Design the top of a robot thigh, from the hip axis down to a 10 mm carbon tube with a notched end (2.1 mm wide, 3.1 mm deep). The body's half of the hip is a tongue with a 6.5 mm nose radius, a neck 9 mm high and 15 mm over its bushes. The thigh swings between 73 and 130 degrees to the body. A shaft with 6.56 and 5.56 mm seats joins them, held by a 10 mm head and a clip 23.6 mm from it. It must turn with the thigh, because it carries the encoder's magnet; its head has a flat 4.2 mm from the axis.

Tendons from behind swing it both ways, with up to 132 N and 21 mm of stroke each. The knee's muscles anchor here, 27 mm below the axis: six strips in front (splayed 1 degree) and one behind (3 degrees), 44 N each. Their 2 mm bars are 14 mm wide, stack at 2.2 mm and have windows of 14.3 x 8.3 mm. Two M3 nylon screws, 11.5 mm to each side of the tube's axis, hold each stack down on this part, which also houses their nuts. Three a year.

One PLA print combines joint, levers, stops and anchor, which at three a year is cheaper than joining separate pieces. It lies on its side, so that horns and posts bend along the layers.

The tendon eyes sit 19.6 mm from the axis above and 18.2 mm below. Over 57 degrees they draw at most 18.7 and 17.4 mm, inside the muscles' 21 mm. The upper horn narrows from the full 23 mm width to 6 mm at its eye; at its bend it sees at most about 12 MPa.

The slot is 15.4 mm wide, 0.2 mm clear on each side of the bushes, between cheeks of 3.8 mm. Two lugs meet the tongue's neck 2 degrees outside the working range. The cheeks are reamed to 6.5 and 5.5 mm for a press fit, and a ledge on one of them holds the flat on the shaft's head.

The front post takes 264 N at a mean height of 6.5 mm. With 8 x 14 mm of section that is about 12 MPa. A key in the socket aligns the tube.

CAD program (FreeCAD, mm):

```python
"""Hip fork."""

import math
import FreeCAD as App
import Part
from FreeCAD import Vector

HIP_SPAN = (73, 130)
OVERTRAVEL = 2  # degrees from the end of a working range to its stop face
SOCKET_D = 14
SOCKET_BORE = 10.2
KEY_W = 2
KEY_L = 3
LEAD_IN, EDGE_BREAK = 0.5, 0.3
HIP_TONGUE_R = 6.5
TONGUE_H = 9
TONGUE_SEAT = 16
FORK_W, FORK_GAP, FORK_D, FORK_BLEND, FORK_PLAY = 23, 15.4, 14.5, (9, 21), 0.4
HIP_FORK_L, HIP_FORK_R, HIP_FORK_SEAT = 38, 8.2, 13
HIP_STOPS = ((10, 14), (8.5, 9.5))
STOP_TIP = 2.5
CHEEK_L, CHEEK_CONE_R, RING_R, RING_H = 14.3, (6.95, 14.5), 5, 0.6
HORN_W, HORN_TAPER, HORN_ROOT_R, HORN_BEND_R, EYE_R, EYE_D, LUG_ROOT_R = 6, (8, 17), 3.6, 3, 3.4, 2, 3.9
HIP_FLEXOR_EYE, HIP_HORN_BEND, HIP_HORN_ROOT, HIP_EXTENSOR_EYE = (10.5, 16.5), (4.5, 11.5), (3, 5), (-9.5, -15.5)
SHAFT_SEATS = (6.5, 5.5)
SHAFT_FLAT = 4.2
LEDGE = (8, 3, 2)
LEDGE_PLAY = 0.1
SADDLE_L, SADDLE_W, SADDLE_FLOOR, SADDLE_TOP, SADDLE_PLAY = 17, 15, 7, 8.5, 0.4
ANCHOR_L = 8
ANCHOR_W = 14
ANCHOR_CORNER = 1
WING_L, WING_W, WING_WEB, WING_NUT_H = 9, 29, 2, 2.6
THIGH_SADDLE = 27
BAR_L = 90
BAR_W = 14
MOUNT_T = 2
SADDLE_SCREW_Y = 11.5
M3_HOLE = 3.4
FILM_T = 0.2
STACK_PITCH = MOUNT_T + FILM_T
STRIPS = {"hip flexor": 3, "hip extensor": 3, "knee extensor": 6, "knee flexor": 1}
SPLAY = {"hip flexor": 1, "hip extensor": 3.5, "knee extensor": 1, "knee flexor": 3}
M3_NUT_ROOM = 5.8
X, Y, Z = Vector(1, 0, 0), Vector(0, 1, 0), Vector(0, 0, 1)


def polar(radius, degrees):
    return radius * math.cos(math.radians(degrees)), radius * math.sin(math.radians(degrees))


def block(x, y, z):
    """A box between two values on each axis."""
    return Part.makeBox(abs(x[1] - x[0]), abs(y[1] - y[0]), abs(z[1] - z[0]), Vector(min(x), min(y), min(z)))


def both(size):
    return -size / 2, size / 2


def slab(wire, width):
    """An outline in the XZ plane, extruded to a width centred on y = 0."""
    face = Part.Face(wire)
    face.translate(Vector(0, -width / 2, 0))
    return face.extrude(Vector(0, width, 0))


def swing(shape, degrees):
    """Turns a shape about the joint's axis, from +x toward +z."""
    return shape.rotated(Vector(0, 0, 0), Vector(0, -1, 0), degrees)


def tangent_bar(a, ra, b, rb, width):
    """Two circles in the XZ plane and the straight flanks between them, extruded."""
    heading = math.degrees(math.atan2(b[1] - a[1], b[0] - a[0]))
    spread = math.degrees(math.acos((ra - rb) / math.dist(a, b)))

    def rim(centre, radius, degrees):
        x, z = polar(radius, degrees)
        return Vector(centre[0] + x, 0, centre[1] + z)

    a1, a2 = rim(a, ra, heading + spread), rim(a, ra, heading - spread)
    b1, b2 = rim(b, rb, heading - spread), rim(b, rb, heading + spread)
    outline = [
        Part.Arc(a1, rim(a, ra, heading + 180), a2),
        Part.LineSegment(a2, b1),
        Part.Arc(b1, rim(b, rb, heading), b2),
        Part.LineSegment(b2, a1),
    ]
    return slab(Part.Wire([edge.toShape() for edge in outline]), width)


def turned(points, axis=Z):
    """Revolves an outline of (radius, height) points."""
    corners = [Vector(r, 0, 0) + axis * h for r, h in points]
    return Part.Face(Part.makePolygon(corners + corners[:1])).revolve(Vector(0, 0, 0), axis, 360)


def hole(at, along, d, depth, lead_in):
    """The cutter of a hole with a conical mouth."""
    cutter = turned([(0, 0), (d / 2 + lead_in, 0), (d / 2, lead_in), (d / 2, depth), (0, depth)])
    cutter.Placement = App.Placement(at, App.Rotation(Z, along))
    return cutter


def stop_angles(span):
    """Where the tongue points in the XZ plane, at the folded and at the stretched stop."""
    return -90 - span[0] + OVERTRAVEL, -90 - span[1] - OVERTRAVEL


def fork(length, head_r, root, bend, eye, span, stops):
    """The far half of a joint, with its axis along y, its socket toward -z and its horn in front."""
    horn = tangent_bar(root, HORN_ROOT_R, bend, HORN_BEND_R, 2 * FORK_W)
    horn = horn.fuse(tangent_bar(bend, HORN_BEND_R, eye, EYE_R, 2 * FORK_W)).removeSplitter()
    half = [(0, FORK_W / 2), (HORN_TAPER[0], FORK_W / 2), (HORN_TAPER[1], HORN_W / 2), (2 * HORN_TAPER[1], HORN_W / 2)]
    horn = horn.common(turned([(r, -y) for r, y in half] + half[::-1], Y))

    part = tangent_bar((0, 0), head_r, (0, -FORK_BLEND[0]), CHEEK_L / 2, FORK_W)
    part = part.fuse(block(both(CHEEK_L), both(FORK_W), (-FORK_BLEND[1], -FORK_BLEND[0])))
    for angle, (reach, heel), side in zip(stop_angles(span), stops, (1, -1)):
        corners = [(0, 0), (reach, TONGUE_H / 2 - 1), (reach, TONGUE_H / 2 + STOP_TIP), (0, heel), (-heel / 2, heel / 2), (0, 0)]
        stop = slab(Part.makePolygon([Vector(x, 0, side * y) for x, y in corners]), FORK_W)
        part = part.fuse(swing(stop, angle))
    part = part.removeSplitter()
    part = part.common(turned([
        (0, -FORK_BLEND[1]),
        (CHEEK_CONE_R[0], -FORK_BLEND[1]),
        (CHEEK_CONE_R[1], -FORK_BLEND[0]),
        (CHEEK_CONE_R[1] + 2, -FORK_BLEND[0] / 2),
        (CHEEK_CONE_R[1] + 2, FORK_D),
        (0, FORK_D),
    ]))
    # the seam of the tube's sleeve lies inside a cheek
    sleeve = Part.makeCylinder(FORK_D / 2, length - FORK_BLEND[0] - 1, Vector(0, 0, -length))
    part = part.fuse(sleeve.rotated(Vector(0, 0, 0), Z, 90))
    part = part.fuse(horn)
    part = part.fuse(Part.makeCylinder(RING_R, RING_H, Vector(0, -FORK_W / 2, 0), Vector(0, -1, 0)))
    ledge = -SHAFT_FLAT - LEDGE_PLAY
    part = part.fuse(block(both(LEDGE[0]), (0, FORK_W / 2 + LEDGE[2]), (ledge - LEDGE[1], ledge)))
    return part.removeSplitter()


def tongue_slot(span, tongue_r):
    """The slot that the tongue enters and sweeps, whose two flanks are the joint's stops."""
    ends = stop_angles(span)
    middle = sum(ends) / 2
    slot = swing(Part.makeCylinder(tongue_r + FORK_PLAY, FORK_GAP, Vector(0, -FORK_GAP / 2, 0), Y), middle)
    for angle, width in ((ends[0], TONGUE_H), (ends[1], TONGUE_H), (middle, 2 * tongue_r + FORK_PLAY)):
        slot = slot.fuse(swing(block((0, TONGUE_SEAT), both(FORK_GAP), both(width)), angle))
    return slot.removeSplitter()


def fork_openings(part, length, seat, span, tongue_r, eyes):
    """Cuts the tongue's slot, the shaft's seats, the tube's socket and the tendon holes."""
    part = part.cut(tongue_slot(span, tongue_r))
    part = part.cut(hole(Vector(0, FORK_W / 2, 0), Vector(0, -1, 0), SHAFT_SEATS[0], FORK_W / 2, EDGE_BREAK))
    part = part.cut(hole(Vector(0, -FORK_GAP / 2, 0), Vector(0, -1, 0), SHAFT_SEATS[1], FORK_W / 2, EDGE_BREAK))
    # The glue seat of a tube; its key lies along y.
    part = part.cut(hole(Vector(0, 0, -length), Z, SOCKET_BORE, length - seat, LEAD_IN))
    part = part.fuse(block(both(KEY_W), both(SOCKET_BORE + 1), (-seat - KEY_L, -seat)))
    r, y = EYE_D / 2, HORN_W / 2
    eye = turned([(0, -y), (r + LEAD_IN, -y), (r, -y + LEAD_IN), (r, y - LEAD_IN), (r + LEAD_IN, y), (0, y)], Y)
    for x, z in eyes:
        part = part.cut(eye.translated(Vector(x, 0, z)))
    return part


def seat_frame(pack):
    """The floor of a pack's saddle in the saddle's frame, in which the strips run along +x; z points away from the tube."""
    side = App.Placement(Vector(0, 0, 0), App.Rotation(X, 0 if pack in ("hip flexor", "knee extensor") else 180))
    return side * App.Placement(Vector(0, 0, SADDLE_FLOOR), App.Rotation(Y, -SPLAY[pack]))


def anchor_post(pack):
    top = STRIPS[pack] * STACK_PITCH
    post = block(both(ANCHOR_L), both(ANCHOR_W), (-1, top))
    uprights = [e for e in post.Edges if abs(e.CenterOfMass.z - (top - 1) / 2) < 0.01]
    post = post.makeFillet(ANCHOR_CORNER, uprights)
    return post.makeChamfer(EDGE_BREAK, [e for e in post.Edges if abs(e.CenterOfMass.z - top) < 0.01])


def saddle(packs):
    """A block round the tube, with a channel and a post on each side and a wing for each pair of screws."""
    part = block(both(SADDLE_L), both(SADDLE_W), both(2 * SADDLE_TOP))
    part = part.fuse(block(both(WING_L), both(WING_W), both(2 * SADDLE_TOP))).removeSplitter()
    for pack in packs:
        frame = seat_frame(pack).toMatrix()
        channel = block(both(BAR_W + SADDLE_PLAY), both(BAR_L), (0, 2 * MOUNT_T))
        part = part.cut(channel.transformed(frame))
        part = part.fuse(anchor_post(pack).transformed(frame))
    return saddle_openings(part.removeSplitter(), packs)


def saddle_openings(part, packs):
    """Screw holes, and the slots that keep the nuts from turning."""
    for pack in packs:
        frame = seat_frame(pack).toMatrix()
        for side in (-1, 1):
            screw = Part.makeCylinder(M3_HOLE / 2, SADDLE_FLOOR + 0.5, Vector(0, side * SADDLE_SCREW_Y, 0), Vector(0, 0, -1))
            part = part.cut(screw.transformed(frame))
            nut = block(both(M3_NUT_ROOM), (side * (SADDLE_SCREW_Y - M3_HOLE), side * WING_W), (-WING_WEB - WING_NUT_H, -WING_WEB))
            part = part.cut(nut.transformed(frame))
    return part


ON_THIGH = App.Placement(Vector(0, 0, -THIGH_SADDLE), App.Rotation(Y, 90)).toMatrix()
KNEE_PACKS = ("knee extensor", "knee flexor")

part = fork(HIP_FORK_L, HIP_FORK_R, HIP_HORN_ROOT, HIP_HORN_BEND, HIP_FLEXOR_EYE, HIP_SPAN, HIP_STOPS)
part = part.fuse(tangent_bar((-SOCKET_D / 4, HIP_EXTENSOR_EYE[1]), LUG_ROOT_R, HIP_EXTENSOR_EYE, EYE_R, HORN_W))
part = part.removeSplitter()
room = block(both(SADDLE_L - 1), both(2 * SADDLE_W), both(2 * SADDLE_TOP - 1))
part = part.cut(room.transformed(ON_THIGH))
part = part.fuse(saddle(KNEE_PACKS).transformed(ON_THIGH)).removeSplitter()
part = fork_openings(part, HIP_FORK_L, HIP_FORK_SEAT, HIP_SPAN, HIP_TONGUE_R, (HIP_FLEXOR_EYE, HIP_EXTENSOR_EYE))

result = part.removeSplitter()
Part.show(result)
```
